- Joins a robot's wrist to the ceramic fork that carries a wafer.
- Datum: wrist axis at the top face of its hub, which is 66 across; the fork points to −y.
- Fork: centre line at x −60, root 45 wide and 2.7 thick, from y −150 back to −118, top face at z 12.5.
- A jaw presses the root upward with 470 N, at 18 to either side of the fork's centre line.
- Vacuum: a 3 mm hose rises through the hub's middle and goes to the jaw, by way of a filter 8 across that is changed from below.
- The fork's port, 2 across on its centre line at y −139, goes right through the root: the jaw feeds it from below, and the holder must seal it above.
- The fork must be levelled at the wrist, and keep its direction when that is done.
- The other hand's parts pass 17 above the datum and 1.8 below it.
- Load: 10 N, 172 ahead of the fork's root.
- 300 a year, in clean air.

Two passing parts leave 18.8 of height. The holder takes 15 of it, from the hub's face up, and so clears them by 2 above and 1.8 below.

It is milled from 6061. From the wrist it runs at 45 degrees to the fork's line, then straight forward, 70 wide. The fork lies against a flat roof between two cheeks, so the roof, not the jaw, sets how it lies.

That roof is 2.5 thick. Each half of the jaw's push acts 4.5 from a cheek: 235 × 4.5 / (32 × 2.5² / 6) = 32 MPa.

The hose lies in a duct 14 wide, which opens to a 40 wide pocket for the filter. A recessed lid closes both from below. Its recess starts 28 from the wrist axis, but the hub reaches 33 and would hold a lid that filled the recess by 5 when the filter is to be changed. The lid's designer is therefore asked to hollow that end to a radius of 34 round the wrist axis, which clears the hub by 1; the recess takes the hollowed lid as it is.

At the wrist three M5 set screws push against three M4 screws and level the fork, while two dowels keep its direction. A round recess above takes a lid that covers the heads.

The part in CadQuery (millimetres):

```python
"""Lower holder. The fork lies against the flat roof of its seat, and the jaw is screwed home on the cheeks."""

import math
import cadquery as cq

CENTRE = [(0, 0)]


def polar(radius, angle, about=(0, 0)):
    return about[0] + radius * math.cos(math.radians(angle)), about[1] + radius * math.sin(math.radians(angle))


def circle_of(diameter, count, start=0, about=(0, 0)):
    return [polar(diameter / 2, start + 360 * k / count, about) for k in range(count)]


def grid(xs, ys):
    return [(x, y) for x in xs for y in ys]


def pair(offset, middle=0):
    return middle - offset, middle + offset


PITCH = {2.5: 0.45, 3: 0.5, 4: 0.7, 5: 0.8, 6: 1}
CLEAR = {2.5: 2.9, 3: 3.4, 4: 4.5, 5: 5.5, 6: 6.6}
COUNTERBORE = {2.5: 5, 3: 6.5, 4: 7.6, 5: 10, 6: 11}
HEAD_SINK = 4.5  # a counterbore that hides an M4 head
LID_SHEET = 2.66
GRIP = 0.02
ARM_PIN = {"d": 3, "length": 10, "short": 6}  # the dowels that keep an arm's line; each stands half in either part
EDGE = 0.5
PLATE_TOP = 580  # the robot's mounting plate, over the underside of its base
SHOULDER_X = 60
LID_GAP = 0.2
HAND_RADIUS = 34
HOLDER_WIDTH, HOLDER_FRONT = 70, -150
LOWER_Z, LOWER_HEIGHT = PLATE_TOP + 328, 15
LOWER_BEND, LOWER_POCKET, LOWER_LID_START = (-SHOULDER_X, -SHOULDER_X), 40, 28
LOWER_LID_SCREWS = grid(pair(25, -SHOULDER_X), [-108, -66]) + [polar(44, a) for a in pair(32, 225)]
JAW_BASE = 5
JAW_SCREWS = grid(pair(29), [7, 25])
HUB_WELL, HUB_BOLTS, WRIST_LID = 38, 51, 62  # the lower holder is screwed and pinned on its hub's face, under a lid
HUB_JACKS, HUB_SCREWS, WRIST_LID_SCREWS = (circle_of(HUB_BOLTS, 3, start) for start in (23, 45, 75))
HUB_PINS, HUB_SCREW_SEAT = [polar(HUB_BOLTS / 2, a) for a in pair(60, 45)], LOWER_HEIGHT - LID_SHEET - HEAD_SINK
JACK = {"size": 5, "length": 12}  # set screws that level each fork and set its height, against the screws that hold it
DUCT_WIDTH = 14
LID_EDGE = 3
FORK_THICK = 2.7
LOWER_FORK_Z = PLATE_TOP + 340.5 - FORK_THICK
FORK_NECK = 45
FORK_ROOT, FORK_PORT = 32, (0, 11)
SEAL_SEAT = (6.2, 1.1)


def rod(d, z0, z1, at=CENTRE):
    """Cylinders between two levels."""
    return cq.Workplane("XY", origin=(0, 0, min(z0, z1))).pushPoints(at).circle(d / 2).extrude(abs(z1 - z0))


def tap(part, size, z, depth, at):
    """Blind tapped holes from level z; the drill goes two pitches further. A negative depth goes down."""
    drilled = z + depth + math.copysign(2 * PITCH[size], depth)
    return part.cut(rod(size, z, z + depth, at)).cut(rod(size - PITCH[size], z, drilled, at))


def counterbore(part, size, mouth, seat, end, at):
    return part.cut(rod(CLEAR[size], mouth, end, at)).cut(rod(COUNTERBORE[size], mouth, seat, at))


def around(middle, points):
    return [(middle[0] + x, middle[1] + y) for x, y in points]


def upright(x, y, height):
    """The vertical edge at (x, y) of a block that stands on the XY plane."""
    return cq.selectors.NearestToPointSelector((x, y, height / 2))


def lower_body():
    """From the round wrist across at 45 degrees to the fork's centre line, then forward."""
    left, right = pair(HOLDER_WIDTH / 2, -SHOULDER_X)
    slant = HAND_RADIUS * math.sqrt(2)
    return (
        cq.Workplane("XY")
        .moveTo(left, HOLDER_FRONT)
        .lineTo(right, HOLDER_FRONT)
        .lineTo(right, right - slant)
        .lineTo(*polar(HAND_RADIUS, -45))
        .threePointArc(polar(HAND_RADIUS, 45), polar(HAND_RADIUS, 135))
        .lineTo(left, left + slant)
        .close()
        .extrude(LOWER_HEIGHT)
        .edges(upright(right, right - slant, LOWER_HEIGHT)).fillet(10)
        .edges(upright(left, left + slant, LOWER_HEIGHT)).fillet(8)
        .faces(">Z").edges().chamfer(EDGE)
    )


def lower_lid_recess():
    """The body's outline less the lid's edge, from LOWER_LID_START, measured from the wrist."""
    half, (left, right) = HAND_RADIUS - LID_EDGE, pair(HOLDER_WIDTH / 2 - LID_EDGE, -SHOULDER_X)
    slant = half * math.sqrt(2)
    end = [polar(half, a, polar(LOWER_LID_START, 225)) for a in (-45, 135)]
    return (
        cq.Workplane("XY")
        .polyline([(left, HOLDER_FRONT), (right, HOLDER_FRONT), (right, right - slant), *end, (left, left + slant)])
        .close()
        .extrude(LID_SHEET)
        .edges(upright(*end[0], LID_SHEET)).fillet(4)
        .edges(upright(*end[1], LID_SHEET)).fillet(4)
        .edges(upright(right, right - slant, LID_SHEET)).fillet(10 + LID_EDGE)
        .edges(upright(left, left + slant, LID_SHEET)).fillet(8 - LID_EDGE)
    )


def slot(a, b, width, height):
    angle = math.degrees(math.atan2(b[1] - a[1], b[0] - a[0]))
    return (
        cq.Workplane("XY")
        .center((a[0] + b[0]) / 2, (a[1] + b[1]) / 2)
        .slot2D(math.dist(a, b) + width, width, angle)
        .extrude(height)
    )


def lower_duct(height):
    return (
        rod(HUB_WELL, 0, height)
        .union(slot((0, 0), LOWER_BEND, DUCT_WIDTH, height))
        .union(slot(LOWER_BEND, (-SHOULDER_X, -90), LOWER_POCKET, height))
        .union(slot(LOWER_BEND, (-SHOULDER_X, HOLDER_FRONT + FORK_ROOT - 2), DUCT_WIDTH, height))
    )


seat, cheeks, lid = LOWER_FORK_Z + FORK_THICK - LOWER_Z, JAW_BASE, LOWER_HEIGHT - LID_SHEET

holder = lower_body()

# The fork's root is clamped up against level `seat`, between two cheeks.
jaw_recess = cq.Workplane("XY", origin=(-SHOULDER_X, HOLDER_FRONT, 0)).box(
    HOLDER_WIDTH, FORK_ROOT + LID_GAP, cheeks, centered=(True, False, False)
)
fork_pocket = (
    cq.Workplane("XY", origin=(-SHOULDER_X, HOLDER_FRONT - 6, 0))
    .box(FORK_NECK + 0.1, FORK_ROOT + 0.05 + 6, seat, centered=(True, False, False))
    .edges("|Z").fillet(2.5)
)
holder = (
    holder.cut(jaw_recess)
    .cut(fork_pocket)
    .cut(rod(SEAL_SEAT[0], seat, seat + SEAL_SEAT[1], around((-SHOULDER_X, HOLDER_FRONT), [FORK_PORT])))
)

holder = holder.cut(lower_lid_recess()).cut(lower_duct(seat)).cut(rod(WRIST_LID, lid, LOWER_HEIGHT))
holder = counterbore(holder, 4, lid, HUB_SCREW_SEAT, 0, HUB_SCREWS)
holder = holder.cut(rod(JACK["size"], 0, lid, HUB_JACKS)).cut(rod(ARM_PIN["d"] + GRIP, 0, lid, HUB_PINS))
holder = tap(holder, 2.5, lid, -6.5, WRIST_LID_SCREWS)
holder = tap(holder, 3, cheeks, 6, around((-SHOULDER_X, HOLDER_FRONT), JAW_SCREWS))
holder = tap(holder, 2.5, LID_SHEET, 6.5, LOWER_LID_SCREWS)

result = holder
```
